A small road vehicle has an upper frame rail and a lower cross tube, and this part ties one to the other. We need 80 a year.

- Datum: the top face of the cross tube, a 40 mm square steel tube with 2 mm walls.
- The rail is the same size of tube. Its flat underside lies 307 mm above the datum, and it runs at right angles to the cross tube. Their centre lines cross, seen from above.
- An axle pushes on the cross tube's centre line, 20 mm below the datum: up to 490 N fore and aft for each of these parts.
- It also carries up to 200 N of battery weight in tension.
- A battery in its tray slides past, 6.5 mm from the cross tube's inner side.
- Road spray reaches it.

The bending load decides the section: 490 N × 327 mm = 160 N m where the part meets the rail. A 40 × 40 × 2 mm square tube has a section modulus of about 3,470 mm³, so it sees 46 MPa, well inside what S235 bears.

A smaller tube would also be strong enough. But at 40 mm the walls stand over the side walls of the rail and of the cross tube, so the load does not have to bend their 2 mm faces. It also keeps the part flush with the cross tube, clear of the battery.

The piece is sawn square to 307 mm and needs no holes. Both ends are welded, and it is coated together with the frame against spray.

The model, in CadQuery:

```python
"""Frame post. Its origin lies at the middle of its length, 153.5 mm above the datum; z points up."""

import cadquery as cq

TYRE_D = 390
AXLE_Z = TYRE_D / 2
SEAM_Z = 572
TUBE, TUBE_WALL, TUBE_R, BAR_T = 40, 2, 4, 10
RAIL_Z = SEAM_Z - BAR_T - TUBE / 2
long = RAIL_Z - AXLE_Z - TUBE
w = TUBE
h = TUBE
wall = TUBE_WALL
r = TUBE_R

bore = (
    cq.Workplane("XY")
    .box(w - 2 * wall, h - 2 * wall, long)
    .edges("|Z")
    .fillet(r - wall)
)
tube = cq.Workplane("XY").box(w, h, long).edges("|Z").fillet(r).cut(bore)

result = tube
```
